- Drives a generator by toothed belt from the crankshaft of a vertical-shaft mower engine.
- Datum: the crankshaft's shoulder, 35 mm in diameter, facing down.
- Shaft: 25.4 mm, with a 6.35 mm square key, whose rounded upper end lies 3 mm below the datum. The blade hub, 45 mm in diameter, follows below and is drawn up by the shaft's end bolt, 7/16-20 UNF of grade 8, so this part carries its clamping force.
- Belt: 8 mm pitch, round teeth (HTD), 20 mm wide. The other wheel has 24 teeth, stands 242 mm away and must turn twice as fast. It guides both edges of the belt.
- Torque: 8 N m in work, 16 N m when the brake stops the engine from 2,300 rpm.
- It must pass through an opening 220 mm wide. The chamber's floor is 46 mm below the datum.
- Dust; some engine heat. 300 a year.

Half speed against 24 teeth means 48 teeth, and at 8 mm pitch that is 120.9 mm over the teeth. Aluminium 6061-T6 keeps this disc under a kilogram. The loads allow it: 16 N m at the key is 1.3 kN. Below its rounded end the key bears on 19 mm of the keyway, about 60 mm², which makes 21 MPa. The end bolt, tightened to three quarters of its proof load, presses with 48 kN on the 400 mm² under the shoulder. That is 120 MPa, at most half the alloy's yield strength.

The body is 25 mm long and solid out to the teeth, so the end bolt's force passes straight through from the hub to the shoulder. Both faces are turned square to the bore.

On an upright shaft the belt tends to sink, and the other wheel, 242 mm away, can't hold it up here. So I add a flange below, 3 mm thick and 5 mm proud of the teeth. The top stays open: the belt slips on from there, and the tooth grooves can be milled straight out. After the flange, 22 mm is left for the 20 mm belt.

It is turned from a sawn blank, the keyway is broached, and the grooves are milled. Sharp edges where the grooves meet the rim would cut into the rounded roots of the belt's teeth, so both edges of every groove are rounded to 0.7 mm. The groove's straight flank, 0.74 mm deep above its round bottom, has room for no more.

The model, in build123d:

```python
"""Engine pulley. z = 0 is its lower face, on the blade hub; its upper face, z = 25, bears on the shaft's shoulder."""

from math import pi, radians, sin, tan
from build123d import *

CRANKSHAFT_D = 25.4
CRANKSHAFT_KEY = 6.35
BELT_PITCH = 8
BELT_CORD = 0.69
ENGINE_TEETH = 48
PULLEY_L = 25
PULLEY_FLANGE = 3
GROOVE_W = 5.2
GROOVE_DEPTH = 3.4
GROOVE_EDGE = 0.7  # rounding where a groove meets the rim; it must end on the groove's straight flank


def outline(points):
    """A face through corners (x, y), or (x, y, radius) where rounded."""
    spots, stops = [Vector(*p[:2]) for p in points], []
    for k, here in enumerate(spots):
        radius = points[k][2] if len(points[k]) > 2 else 0
        back, on = (spots[k - 1] - here).normalized(), (spots[(k + 1) % len(spots)] - here).normalized()
        half = radians(back.get_angle(on)) / 2
        if radius:
            stops.append((here + back * (radius / tan(half)), here + (back + on).normalized() * (radius / sin(half) - radius), here + on * (radius / tan(half))))
        else:
            stops.append((here,))
    edges = []
    for last, stop in zip(stops[-1:] + stops, stops):
        if (stop[0] - last[-1]).length > 1e-6:
            edges.append(Edge.make_line(last[-1], stop[0]))
        if len(stop) == 3:
            edges.append(Edge.make_three_point_arc(*stop))
    face = Face(Wire(edges))
    return face if face.normal_at().Z > 0 else -face


def prism(face, low, high, plane=Plane.XY, mode=Mode.ADD):
    """Feature: a face of that plane, extruded between two heights."""
    extrude(plane.offset(low) * face, amount=high - low, dir=plane.z_dir, mode=mode)


def block(x, y, z, r=0, plane=Plane.XY, mode=Mode.ADD):
    """Feature: a block between limits (from, to), or of a size about 0, with its upright edges rounded."""
    x, y, z = (sorted(v) if isinstance(v, (tuple, list)) else (-v / 2, v / 2) for v in (x, y, z))
    prism(outline([(x[0], y[0], r), (x[1], y[0], r), (x[1], y[1], r), (x[0], y[1], r)]), *z, plane, mode)


def turned(profile, plane=Plane.XY, mode=Mode.ADD):
    """Feature: a profile of (diameter, z) or (diameter, z, chamfer) turned about that plane's normal."""
    spots, points = [Vector(p[0] / 2, p[1]) for p in profile], []
    for k, here in enumerate(spots):
        near = (spots[k - 1], spots[(k + 1) % len(spots)])
        points += [here + (n - here).normalized() * profile[k][2] for n in near] if len(profile[k]) > 2 else [here]
    revolve(plane * (Plane.XZ * outline([(p.X, p.Y) for p in points])), Axis(plane.origin, plane.z_dir), mode=mode)


def keyway(bore, width, depth, low, high):
    """Feature: a hub's keyway toward +x."""
    block((0, bore / 2 + depth), width, (low, high), mode=Mode.SUBTRACT)


def half_key(key):
    """How deep the keyway for a square key is in the hub."""
    return key / 2 + 0.2


def pulley_radius(teeth):
    return teeth * BELT_PITCH / (2 * pi) - BELT_CORD


teeth = ENGINE_TEETH
bore = CRANKSHAFT_D
key = CRANKSHAFT_KEY

r = pulley_radius(teeth)
with BuildPart() as wheel:
    turned([(bore, 0, 0.5), (2 * r + 10, 0, 0.5), (2 * r + 10, PULLEY_FLANGE), (2 * r, PULLEY_FLANGE), (2 * r, PULLEY_L), (bore, PULLEY_L, 0.5)])
    with BuildSketch(Plane.XY.offset(PULLEY_FLANGE)):
        with PolarLocations(r - GROOVE_DEPTH + 6, teeth):
            SlotOverall(12, GROOVE_W)
    extrude(amount=PULLEY_L, mode=Mode.SUBTRACT)
    keyway(bore, key, half_key(key), 0, PULLEY_L)
    rim_edges = [e for e in wheel.edges().filter_by(Axis.Z) if abs(Vector(e.center().X, e.center().Y).length - r) < 0.01]
    fillet(rim_edges, GROOVE_EDGE)  # spares the roots of the belt's teeth

result = wheel.part
```
